Three hinges carry the door of an outdoor cabinet, and this is the half fixed to the cabinet. Measure from the outer edge of the cabinet's flange: "in" along its face, "out" from it.
- Pin: 6 mm, axis 10.3 mm in and 15.8 mm out, parallel to the edge.
- The door's half has two arms 17.6 mm apart. At 120 degrees its toes must be stopped by a face 2 mm further in than the axis, from 6 mm below the axis downwards, within 17.5 mm of the hinge's middle.
- Flange: polyester, with blind holes for 4.8 mm screws 38 mm in and 20 mm either side of the middle. A sealing lip begins 61 mm in. From 51 mm in, foam hangs to 9 mm above the face.
- Shut, the door pulls the pin outwards with 165 N. Open, it puts 14.7 Nm on the stop.
- Rain and frost; 24,000 a year.

Screw threads in polyester are the weak link, so the foot is laid out to spare them. It runs on to 58 mm, 20 mm past the screws. When the shut door pulls at the pin, the leaf pivots on that heel: 165 x 47.7 / 20 / 2 is about 200 N per screw. Against the stop it pivots on its outer edge, 26 mm from the screws, and each takes about 280 N.

Die-cast zinc gives knuckle, stop and foot in one shot. The knuckle is 16 mm long, which leaves 1.6 mm of end play between the arms. Two ribs about 3.6 mm thick slope from it to the heel, low enough to pass under the foam. Shoulders 35 mm long form the stop.

The neck is cored from below to 4 mm walls. Two side cores meet in the middle of the pin hole, so it is 6.2 mm there and widens slightly outwards.

The part in CadQuery (millimetres):

```python
"""Body leaf."""

from math import cos, radians, sin, tan
import cadquery as cq

WIDTH, DEPTH = 500, 420
DRAFT = 1
LEAN = tan(radians(DRAFT))
PLAY = 0.2
BODY_DEPTH = 362
HOLE_IN, HOLE_PITCH = 38, 40
SHELL_CLEAR = 5.5
HINGE_X = 240
HINGE_Z = -13
KNUCKLE_R = 5.5
KNUCKLE = 16
STOP_LENGTH = 35
FOOT, NECK_END, FOOT_TOE, FOOT_HEEL = 4.5, 24, 22, 58  # the body leaf's foot reaches well to either side of its screws
LEAF_RIB = 3.6
STOP_IN, STOP_DOWN = 2, 6  # from the axis to the edge of the body leaf's shoulders, which the toes meet at full swing
HINGE_PIN = 6
FOOT_LENGTH = 56

FOOT_HOLES = [(HOLE_IN, -HOLE_PITCH / 2), (HOLE_IN, HOLE_PITCH / 2)]

# The hinge axis, seen from the outside of the side's drafted flange: x runs in from the outer edge, z out of the face
inward = WIDTH / 2 - HINGE_X
outward = DEPTH / 2 + HINGE_Z - BODY_DEPTH / 2
PIVOT_X = inward * cos(radians(DRAFT)) + outward * sin(radians(DRAFT))
PIVOT_Z = outward * cos(radians(DRAFT)) - inward * sin(radians(DRAFT))
HEEL = PIVOT_X + STOP_IN - PIVOT_Z * LEAN
FLANK = [(PIVOT_X - KNUCKLE_R + 0.3, PIVOT_Z), (PIVOT_X - KNUCKLE_R + 1.1, PIVOT_Z - 2.6), (HEEL, 0)]  # the body leaf's outer side


def prism(length, width, height, at=(0, 0, 0), draft=DRAFT):
    """A block that stands on `at`, or hangs from it if its height is negative, and narrows by the draft."""
    plane = cq.Plane(at, (1, 0, 0), (0, 0, 1 if height > 0 else -1))
    return cq.Workplane(plane).rect(length, width).extrude(abs(height), taper=draft)


def leaf_hollows():
    """They core out the neck and the shoulders of the body leaf."""
    hollows = prism(NECK_END, KNUCKLE - 8, PIVOT_Z - KNUCKLE_R, (NECK_END / 2 + 1, 0, 0), 2)
    spacing = (KNUCKLE + STOP_LENGTH) / 2 - 3.5
    for y in (-spacing / 2, spacing / 2):
        hollows = hollows.union(prism(6, 5, FOOT, (HEEL + 6.5, y, 0), 2))
    return hollows.intersect(prism(2 * (NECK_END - 3), 2 * FOOT_LENGTH, PIVOT_Z, draft=36))


def knuckle_bore():
    """The hole for a hinge pin; it widens from the middle of the hinge outward by its core's draft."""
    radius = (HINGE_PIN + PLAY) / 2
    end = KNUCKLE / 2
    wide = radius + end * tan(radians(0.7))
    return (
        cq.Workplane("XY", origin=(PIVOT_X, 0, PIVOT_Z))
        .polyline([(0, -end), (wide, -end), (radius, 0), (wide, end), (0, end)])
        .close()
        .revolve(360, (0, 0, 0), (0, 1, 0))
    )


top = PIVOT_Z - STOP_DOWN

leaf = (
    cq.Workplane("XZ")
    .polyline([(FOOT_HEEL - 3, 0), (FOOT_HEEL - 3.1, FOOT), (PIVOT_X + 2, PIVOT_Z + KNUCKLE_R - 0.5), *FLANK])
    .close()
    .extrude(KNUCKLE, both=True)
)
knuckle = cq.Workplane("XZ").center(PIVOT_X, PIVOT_Z).circle(KNUCKLE_R).extrude(KNUCKLE, both=True)
leaf = leaf.union(knuckle).intersect(prism(3 * FOOT_HEEL, KNUCKLE, 30))

# leaves two ribs from the knuckle to the heel
between_ribs = (
    cq.Workplane("XZ")
    .polyline([(NECK_END, FOOT), (FOOT_HEEL, FOOT), (FOOT_HEEL, 25), (PIVOT_X + 2, 25)])
    .close()
    .extrude(KNUCKLE, both=True)
    .intersect(prism(3 * FOOT_HEEL, KNUCKLE - 2 * LEAF_RIB, -25, (0, 0, 25), 2))
)
leaf = leaf.cut(between_ribs)

shoulders = (
    cq.Workplane("XZ")
    .polyline([(HEEL, 0), (NECK_END, 0), (NECK_END, FOOT), (HEEL + 6, top), (HEEL + top * LEAN, top)])
    .close()
    .extrude(STOP_LENGTH, both=True)
    .intersect(prism(2 * FOOT_HEEL, STOP_LENGTH, PIVOT_Z))
)
foot = (
    cq.Workplane("XY", origin=((FOOT_HEEL + FOOT_TOE) / 2, 0, 0))
    .placeSketch(cq.Sketch().rect(FOOT_HEEL - FOOT_TOE, FOOT_LENGTH).vertices().fillet(4))
    .extrude(FOOT, taper=DRAFT)
)
screw_holes = (
    cq.Workplane(cq.Plane((0, 0, FOOT), (1, 0, 0), (0, 0, -1)))
    .pushPoints(FOOT_HOLES)
    .circle((SHELL_CLEAR + 0.2) / 2)
    .extrude(FOOT, taper=2)
)

leaf = leaf.union(shoulders).union(foot).cut(leaf_hollows()).cut(knuckle_bore()).cut(screw_holes)

result = leaf
```
